- Seals the door of an electrical enclosure against dust and drips.
- Datum: the lower front corner of the enclosure's flat steel face, which is 504 wide (y) and 562 high (z). Its opening runs from y 22 to 482 and z 22 to 540.
- The door covers y 0 to 504 and z 12 to 562. Its folded edges are 1.5 mm thick and stop 2 mm from the face when shut. They end 3.5 mm short of each corner, which leaves a gap 2.8 mm wide there over the door's whole depth of 20 mm.
- It hangs on a hinge along the edge at y 504. A single quarter-turn lock, closed by hand, pulls it in.
- A door switch stands on the face at y 18, z 544; its hexagon measures 19.6 across corners.
- Indoors, room temperature, opened for service only. The seal must stay on the face when the door opens.
- 25 enclosures a year, one each.

One lock has to close more than two metres of seal by hand, so the material must be soft. I choose closed-cell EPDM foam, 3 thick. The door's edge squeezes it to 2, by a third, and closed cells do not soak up drips.

It is cut in one piece from adhesive-backed sheet, as a frame of 504 x 550 outside. Strips would waste less foam but leave four joints at the corners. The adhesive keeps it on the face.

The band is 8 wide, and two neighbours set that. Along the bottom, only 10 lie between the door's lower edge and the opening. At the upper front corner the switch's hexagon begins 18 − 9.8 = 8.2 from the edges. The door presses on the outermost 1.5 of the band, and the rest gives the adhesive its area.

As drawn, the four corners do not seal, and foam alone cannot cure that. The door's folded edges end 3.5 short of each corner, and dust and drips pass the foam through the gap of 2.8 between them. Before the door is made, its designer must run each folded edge 2 further at both ends, so that they meet, and have the corners welded tight and ground flush. The door then presses on the foam all round.

To suit, the frame's outer corners are rounded by only 1. The folded edges meet 1.5 in from both sides, and from there the foam reaches 1 + 0.5 × √2 = 1.7 outward along the diagonal. A radius of 3 would leave 3 − 1.5 × √2 = 0.9, and a frame stuck on 0.7 out of place both ways would lose even that.

CAD program (FreeCAD, mm):

```python
"""Box gasket.

The origin is the gasket's middle, on the enclosure's face: y 252, z 287 from the brief's datum.
Here x runs along the brief's y, y runs up, and z points out of the face.
"""

import FreeCAD as App
import Part
from FreeCAD import Vector

FOAM = 3
BOX_L = 504
BOX_H = 562
BOX_DOOR_UP = 12


def slab(size, radius, zs):
    """A rectangle with round corners, between two heights over the plane."""
    box = Part.makeBox(size[0], size[1], abs(zs[1] - zs[0]),
                       Vector(-size[0] / 2, -size[1] / 2, min(zs)))
    corners = [e for e in box.Edges
               if abs(e.Vertexes[0].Z - e.Vertexes[-1].Z) > 1e-6]
    return box.makeFillet(radius, corners)


height = BOX_H - BOX_DOOR_UP
gasket = slab((BOX_L, height), 1, (0, FOAM))  # nearly square, to lie under the door's welded corners
gasket = gasket.cut(slab((BOX_L - 16, height - 16), 3, (0, FOAM)))

result = gasket
Part.show(result)
```
